A mower's track frame slides 250 mm in and out of the hull on two beams. Design that beam; 600 are needed yearly.

Measure z from the frame plate's track-side face toward the hull. The beam is welded into a 70.1 mm hole in this 20 mm plate, and a plug closes its outer end. It runs in a plastic bush with a 70.6 mm bore. The bush's mouth is at z 322 with the track out and z 72 with it in. Behind it the steel sleeve has an 80.2 mm bore. A 60 mm long guide ring sits flush with the beam's inner end, held by a 10 mm cross pin. With the track in, the sleeve's end cap is at z 758.

Worst load: 19.6 kN across the beam at z −97, track out. Wet grit reaches the exposed length.

With the track out, the load acts 97 + 322 = 419 mm from the bush, so the beam must carry 8.2 kN m there. I use thick-walled 42CrMo4 tube, ground to 69.8 mm with a 46 mm bore. Its section modulus is 27,100 mm³, which gives 303 MPa. A solid bar would lower that only to 246 MPa and weigh 21.6 kg instead of 12.2 kg.

The length is 720 mm. That leaves 38 mm before the end cap with the track in, and nearly 400 mm inside the hull with it out. A long grip keeps the bush and ring forces down.

The tube is sawn, cross-drilled 10 mm at 30 mm from its inner end for the ring's pin, then ground. Hard chrome protects the running length from grit and rust. The welded end stays free of chrome. 42CrMo4 hardens and can crack beside a cold weld, so the tube's end and the plate are preheated to about 250 °C, welded with low-hydrogen filler and cooled slowly under a blanket.

The part in CadQuery (millimetres):

```python
"""Slide beam. Ground and hard chromed; z from the track-side face of the frame plate, toward the hull."""

import cadquery as cq

BEAM_TUBE = 70
BEAM_BORE = 46
BEAM_L = 720
BEAM_D = BEAM_TUBE - 0.2
SLIDE_RING_L = 60

beam = cq.Workplane("XY").circle(BEAM_D / 2).circle(BEAM_BORE / 2).extrude(BEAM_L)
pin_hole = (
    cq.Workplane("YZ")
    .center(0, BEAM_L - SLIDE_RING_L / 2)
    .circle(10 / 2)
    .extrude(BEAM_D, both=True)
)

result = beam.cut(pin_hole)
```
